An 8 mm control cable passes the outside of a crane's elbow, where a round cap turns and would chafe it. Three posts hold it away from the arms, each with a plastic clip 12 mm wide, 1.2 mm thick under the cable and 2.4 mm under its M4 × 8 screw. Two posts stand on the forearm's steel side, above which the cap rises 20.3 mm. The third stands on the main arm, 140 mm from the elbow's pin, on a face from which the cap rises 28.2 mm. The load is only the cable's pull. That makes 120 posts a year, for use indoors.

Height is the one size that matters. At 26 mm, with the clip's 1.2 mm below the cable, the two forearm posts carry it 6.9 mm above the cap. The post on the main arm holds it about 1 mm lower than the cap's face. It stands 140 mm away, so the cable has room to rise before it gets there. One length therefore serves all three places.

The post is sawn square from 14.3 mm round bar in S235, which can be welded straight to the arms. That diameter supports the 12 mm clip across its full width and leaves 5 mm of steel round the thread. The M4 thread is 9 mm deep. The screw uses 5.6 mm of it after passing the clip, so it can't bottom before it clamps.

CAD program (CadQuery, mm):

```python
"""Lead post."""

import cadquery as cq

PITCH = {4: 0.7, 5: 0.8, 6: 1.0, 8: 1.25, 10: 1.5, 12: 1.75, 16: 2.0, 20: 2.5}  # ISO coarse
LEAD_POST = (14.287, 26)


def tapped(body, d, depth):
    """Blind threads, drilled three pitches deeper."""
    return (
        body.faces(">Z").workplane(origin=(0, 0, 0)).hole(d, depth)
        .faces(">Z").workplane(origin=(0, 0, 0)).hole(d - PITCH[d], depth + 3 * PITCH[d])
    )


def make_lead_post():
    d, length = LEAD_POST
    post = cq.Workplane("XY").circle(d / 2).extrude(length)
    return tapped(post, 4, 9)


result = make_lead_post()
```
